Where a robot's lamp tower rises out of its body, two cover halves of 3 mm ASA close round it. They slide in level, from front and rear, and need a common seat that stays on the tower. Quantity: 400 a year.

Centre everything on the tower's axis. The seat rests on eight M4 posts at radius 146, whose tops lie 8 below the covers' outer face; the covers' screws go down into them. Midway between the posts stand eight lamp holders, 38 in diameter, at radius 130. The mirror column inside is eight-sided, 192 across its flats, each flat facing a holder. A 2 mm rubber gasket of radius 154 is glued under the seat and closes on column and holders against drips; the posts pass through it.

The covers' inner edge follows a 130 radius, with cut-outs round the holders. At 111.4 to each side it runs straight front to rear, from 67 to 92 ahead of the axis and the same behind it. Their flat underside ends at radius 155.

A blow on the hood can press with 200 N. It lands on the stop button, about 410 ahead of the axis, close to the blocks on which the hood's front stands on the robot's deck. The button leans 40 degrees forward, so the blow presses down with 153 N and pushes back toward the tower with 129 N. Lamps shine on the seat at 254 nm, and cleaners wipe it.

The posts leave 8 mm of height, so the ring is milled from 8 mm ASA sheet, the covers' own material, and needs no mould. A rebate 3 mm deep takes the covers flush. The 5 mm left beneath them lies directly on the posts, so a push on the covers beside the tower goes straight down into them. The 200 N blow lands far ahead of the ring, and its 153 N downward go mainly into the deck. The hood's blocks only rest there, so most of the 129 N backward comes to the ring, where the hood's four screws pass it on to their posts, at most 32 N each.

The raised middle follows the covers' edge with a gap of about 0.4 mm, along the straight flanks as far as 80 from the axis, so each half can slide home level. The rim has a radius of 154 and a 1.5 mm chamfer on top that leads the covers on.

Holes of 39 mm clear the holders by 0.5, and the eight-sided opening clears the column by 3, so the ring can be lowered over the finished mirrors. The screw holes are 5 mm, which lets the ring settle before the M4 screws are tightened. How long ASA keeps its colour this close to the lamps must be tested, and also how soon its surface turns brittle and cracks under their light and the cleaning agents.

The part in CadQuery (millimetres):

```python
"""Plateau ring. Stays on the tower. Hood and collar slide into its rebate, and are screwed through it to the posts."""

from math import cos, radians, sin
import cadquery as cq

WALL = 3
PARTING_GAP = 0.4  # hood and collar meet flush beside the tower, and close on the plateau ring from lamp to lamp
PLATEAU_RING_T, PLATEAU_FLANK, PLATEAU_LEAD_IN, PLATEAU_SCREW_HOLE = 8, 80, 1.5, 5
LAMPS, LAMP_CIRCLE_R = 8, 130
COLUMN_AF = 192
HOOD_LAMP_HOLE, HOOD_COLUMN_GAP = 39, 3
HOOD_SCREW_R = 146
GASKET_R = 154


def polar(r, angle):
    return r * cos(radians(angle)), r * sin(radians(angle))


def ring(r, count, start=0):
    return [polar(r, start + 360 * i / count) for i in range(count)]


LAMP_SPOTS = ring(LAMP_CIRCLE_R, LAMPS)
HOOD_SCREWS = ring(HOOD_SCREW_R, LAMPS, 180 / LAMPS)


def octagon(across, r, height):
    corner_r = across / 2 / cos(radians(180 / LAMPS))
    return (
        cq.Workplane("XY")
        .polyline(ring(corner_r, LAMPS, 180 / LAMPS))
        .close()
        .extrude(height)
        .edges("|Z")
        .fillet(r)
    )


def plateau_core(less, flank, height):
    """The lamp circle, with a straight flank past the outside of each diagonal lamp."""
    return (
        cq.Workplane("XY")
        .circle(LAMP_CIRCLE_R - less)
        .extrude(height)
        .union(
            cq.Workplane("XY")
            .rect(2 * (LAMP_SPOTS[1][0] - less) + HOOD_LAMP_HOLE, 2 * flank)
            .extrude(height)
        )
    )


def plateau_spigot():
    return (
        plateau_core(PARTING_GAP, PLATEAU_FLANK, PLATEAU_RING_T)
        .edges("|Z")
        .filter(lambda e: 1 < abs(e.Center().y) < PLATEAU_FLANK - 1)
        .fillet(6)
    )


p = (
    cq.Workplane("XY")
    .circle(GASKET_R)
    .extrude(PLATEAU_RING_T - WALL)
    .faces(">Z")
    .edges()
    .chamfer(PLATEAU_LEAD_IN)
    .union(plateau_spigot())
    .cut(octagon(COLUMN_AF + 2 * HOOD_COLUMN_GAP, 6, PLATEAU_RING_T))
)
for size, spots in ((HOOD_LAMP_HOLE, LAMP_SPOTS), (PLATEAU_SCREW_HOLE, HOOD_SCREWS)):
    p = p.cut(cq.Workplane("XY").pushPoints(spots).circle(size / 2).extrude(PLATEAU_RING_T))

result = p
```
